To tow a 480 kg welding column, a pallet-truck pump lifts it by this bracket on its back face, with up to 3.5 kN. Taking that face and the floor as datums, the pump's 26 mm ram stands upright 93 mm behind the face, ends flat at 327 mm above the floor and has an M10 thread in its end, and a 12 mm thick rib, reaching 55 mm back from the face, will be welded on top along the middle. The tiller swings 60 degrees to each side about the ram, so within that arc the bracket must stay inside 55 mm from the ram's axis; 40 are needed a year.

The ram pushes 93 mm out from the column, so the root sees 3,500 × 93 = 326,000 N mm. A flat bar of S235, 80 mm wide and 20 mm thick, has a section modulus of 80 × 20² / 6 = 5,333 mm³ there and is stressed to 61 MPa, even before the rib helps. It is well below yield, which suits a jack that may drop off a floor joint.

The moment falls toward the ram, so the plate tapers from 80 to 60 mm. It ends 24 mm past the ram's axis with 15 mm corner radii, well inside the tiller's sweep.

The ram's flat end bears on the underside and carries the weight directly. One 11 mm hole takes an M10 screw, which only keeps the two together. At forty a year a laser-cut plate with one drilled hole needs no tooling.

The part in build123d (millimetres):

```python
"""Jack arm.

x = 0 and y = 0 lie on the ram's axis, and the column's back face at x = -93; z = 0 is the underside, 327 above the floor.
"""

import math
from build123d import *

COLUMN_D = 240
BACK_X = COLUMN_D / 2
JACK_X = 213
ARM_T = 20
ARM_W = 80
ARM_END = 24
CLEAR = {3: 3.4, 4: 4.5, 5: 5.5, 6: 6.6, 8: 9, 10: 11, 12: 13.5}


def bends(points, closed=True):
    """For each corner (point, radius): where its arc starts, passes and ends."""
    out = []
    for k, (p, r) in enumerate(points):
        if not r or not closed and k in (0, len(points) - 1):
            out.append((p, None, p))
            continue
        a, b = (points[k - 1][0] - p).normalized(), (points[(k + 1) % len(points)][0] - p).normalized()
        half = math.acos(max(-1, min(1, a.dot(b)))) / 2
        out.append((p + a * (r / math.tan(half)), p + (a + b).normalized() * (r / math.sin(half) - r), p + b * (r / math.tan(half))))
    return out


def outline(points):
    """A face inside corners (x, y) or (x, y, radius)."""
    corners, edges = bends([(Vector(p[0], p[1]), p[2] if len(p) > 2 else 0) for p in points]), []
    for (a, mid, b), (c, _, _) in zip(corners, corners[1:] + corners[:1]):
        if mid is not None:
            edges.append(Edge.make_three_point_arc(a, mid, b))
        if (c - b).length > 1e-6:
            edges.append(Edge.make_line(b, c))
    face = Face(Wire(edges))
    return face if face.normal_at().Z > 0 else -face


def cut(places, points):
    tool = Solid.revolve(Plane.XZ * outline(points), 360, Axis.Z)
    add([p * tool for p in places], mode=Mode.SUBTRACT)


def holes(places, d, depth):
    cut(places, [(0, 0), (d / 2, 0), (d / 2, -depth), (0, -depth)])


JACK_REACH = JACK_X - BACK_X

with BuildPart() as part:
    with BuildSketch():
        add(outline([(-JACK_REACH, -ARM_W / 2), (ARM_END, -ARM_W / 2 + 10, 15), (ARM_END, ARM_W / 2 - 10, 15), (-JACK_REACH, ARM_W / 2)]))
    extrude(amount=ARM_T)
    holes([Pos(0, 0, ARM_T)], CLEAR[10], ARM_T)

result = part.part
```
